The operator's side of a vacuum lifter's welded housing is open for service and needs a rim that carries a removable cover. Taking the middle of the housing's foot as datum, the end plates' inner faces are at x ±207 up to z 123 and slope in to ±92.5 at z 310, with an inside bend radius of 6 at the knee; the cover lies flat against the rim's outer face and is held by M5 screws. A battery 166 wide and 125 high slides out over the floor, with its top at z 129 and the fuse on it reaching z 141, and an air filter with two M4 inserts at x -151 and -121, z 155.5 hangs behind the rim. The hoist's pull presses each end plate's knee, at z 123, inward with about 1 kN on this side. We need 400 a year.

The rim has to hold threads and prop the two knees without blocking the battery. A flat S235 plate, 6 mm thick and laser cut, does both: M5 threads get 6 mm of steel, so no weld nuts are needed.

A band 18 mm wide follows the ends, the slopes and the top. The foot is left open, so the battery slides straight out. A crossbar from z 148 to 163 props the sides just above the knees; 1 kN on its 15 x 6 section is 11 MPa, and over its free length of 341 mm it would buckle only at about 4.8 kN. The knee lies 32.5 mm below the bar's middle, so the band bends there: held at the foot and at the bar, it takes 1 kN x 123 x 32.5 / 155.5 = 26 Nm, which is 79 MPa on its 18 x 6 section, a third of S235's yield. The same bar carries the filter, whose two holes are countersunk from outside so that the screw heads don't lift the cover.

Eight M5 holes lie within the band. They are drilled and tapped after welding, because weld shrinkage would move them out of line with the cover.

The model, in build123d:

```python
"""Cover frame. Y is the brief's z, from the housing's foot; Z runs into the housing from the rim's outer face.

The heights in the constants count from 69 below the foot.
"""

import math
from build123d import *

MEDIUM = 3
THICK = 6
M4_CLEAR = 4.5
M4_SINK = 9.2
SHORT_SOCKET = 12
ELBOW_REACH = 13
HALF_LENGTH = 210
BOTTOM = 69
SHOULDER = 193
WALL_TOP = 379
SLOPE = 58.5
FRAME_BEND_R = 6  # inside radius of the end plates' bend, which the rim's corners fit
TANK_SECTION = (150, 100)
CHECK_X = -TANK_SECTION[0] / 2 - SHORT_SOCKET - ELBOW_REACH
FILTER_HALF = 23
FILTER_PITCH = 30
FILTER_X = CHECK_X - ELBOW_REACH - FILTER_HALF
FRAME_BAND, CROSSBAR = 18, (217, 232)
BAR_CLIP_Z = sum(CROSSBAR) / 2
DOWN = (0, 0, -1)
SIN, COS, TAN = (f(math.radians(SLOPE)) for f in (math.sin, math.cos, math.tan))


def slope_x(z, inset=0):
    """Half the housing's length at height z, inset from the outer face of the slopes."""
    return HALF_LENGTH - (z - SHOULDER) / TAN - inset / SIN


def shoulder_z(inset):
    return SHOULDER - inset * math.tan(math.radians(90 - SLOPE) / 2)


def side_outline(inset, low=BOTTOM, high=WALL_TOP):
    """The housing seen from the side, with heights above its bottom."""
    knee = shoulder_z(inset)
    half = [(HALF_LENGTH - inset, low), (HALF_LENGTH - inset, knee)] if low < knee else [(slope_x(low, inset), low)]
    half.append((slope_x(high, inset), high))
    return [(x, z - BOTTOM) for x, z in half] + [(-x, z - BOTTOM) for x, z in reversed(half)]


COVER_SCREWS = [(s * x, z) for s in (-1, 1) for x, z in ((HALF_LENGTH - 12, 85), (HALF_LENGTH - 12, 180), (slope_x(290, 12), 290), (60, 369))]
FILTER_SCREWS = [FILTER_X + s * FILTER_PITCH / 2 for s in (-1, 1)]

inset = MEDIUM + FRAME_BAND
with BuildPart() as part:
    with BuildSketch() as sketch:
        Polygon(*side_outline(MEDIUM), align=None)
        fillet(sketch.vertices().group_by(Axis.Y)[1], FRAME_BEND_R)
        for low, high in ((BOTTOM - FRAME_BAND, CROSSBAR[0]), (CROSSBAR[1], WALL_TOP - FRAME_BAND)):
            with BuildSketch(mode=Mode.PRIVATE) as opening:
                Polygon(*side_outline(inset, low, high), align=None)
                fillet(opening.vertices(), 5)
            add(opening.sketch, mode=Mode.SUBTRACT)
    extrude(amount=THICK)
    with Locations([(x, z - BOTTOM) for x, z in COVER_SCREWS]):
        Hole(5 / 2)  # M5
    with Locations([Plane((x, BAR_CLIP_Z - BOTTOM, 0), z_dir=DOWN) for x in FILTER_SCREWS]):
        CounterSinkHole(M4_CLEAR / 2, M4_SINK / 2, counter_sink_angle=90)

result = part.part
```
